We need a hub to pass the torque from a gearmotor shaft into a moulded wheel of glass-filled polypropylene. Peak torque is 4.5 N m, either way, in wet grass.

Measure from the shaft's shoulder, outwards. The shaft is 10 mm with one flat 4 mm from its centre; the flat bears over 11 mm. An M8 thread follows, with a locknut on a washer 24 mm across. The wheel's web lies from 12 to 15.6 mm, and the nut must not crush it. Below the web, the wheel's pocket will follow your outline, up to 24 mm across; it grips over the last 2.9 mm before the web. Keep the pressure there under 40 MPa.

Each mower takes two, so 80,000 a year.

A hexagon 19 mm across flats carries the torque into the plastic. If only the 2.9 mm land bears, its six flats see about 36 MPa at 4.5 N m, inside the limit. The corners have a 1.5 mm radius so that they do not notch the pocket.

On the shaft's flat the edge pressure is about 140 MPa, which calls for steel. The bore follows the shaft with 0.03 mm of play.

A 14 mm collar passes through the web and ends 0.05 mm below its outer face. The washer first nips the plastic, then lands on metal, so the nut's load runs through collar and hexagon to the shaft's shoulder.

80,000 a year of a short piece with a flatted bore suits sintered stainless steel. A core rod forms the bore with its flat, and the two outside levels follow the pressing direction, so nothing needs broaching or milling.

The model, in CadQuery:

```python
"""Wheel hub."""

import math

import cadquery as cq

WEB_Z = 12
WEB_T = 3.6
HUB_AF = 19
HUB_L = WEB_Z
HUB_COLLAR = (14, WEB_T - 0.05)
SHAFT_D = 10
SHAFT_FLAT = 4


def shaft_section(play=0.0):
    r = SHAFT_D / 2 + play
    x = SHAFT_FLAT + play
    y = math.sqrt(r**2 - x**2)
    return cq.Workplane("XY").moveTo(x, -y).threePointArc((-r, 0), (x, y)).close()


hub = (
    cq.Workplane("XY")
    .polygon(6, HUB_AF / math.cos(math.pi / 6))
    .extrude(HUB_L)
    .edges("|Z")
    .fillet(1.5)
)
collar = cq.Workplane("XY", origin=(0, 0, HUB_L)).circle(HUB_COLLAR[0] / 2).extrude(HUB_COLLAR[1])
hub = hub.union(collar).cut(shaft_section(0.03).extrude(HUB_L + HUB_COLLAR[1]))

result = hub
```
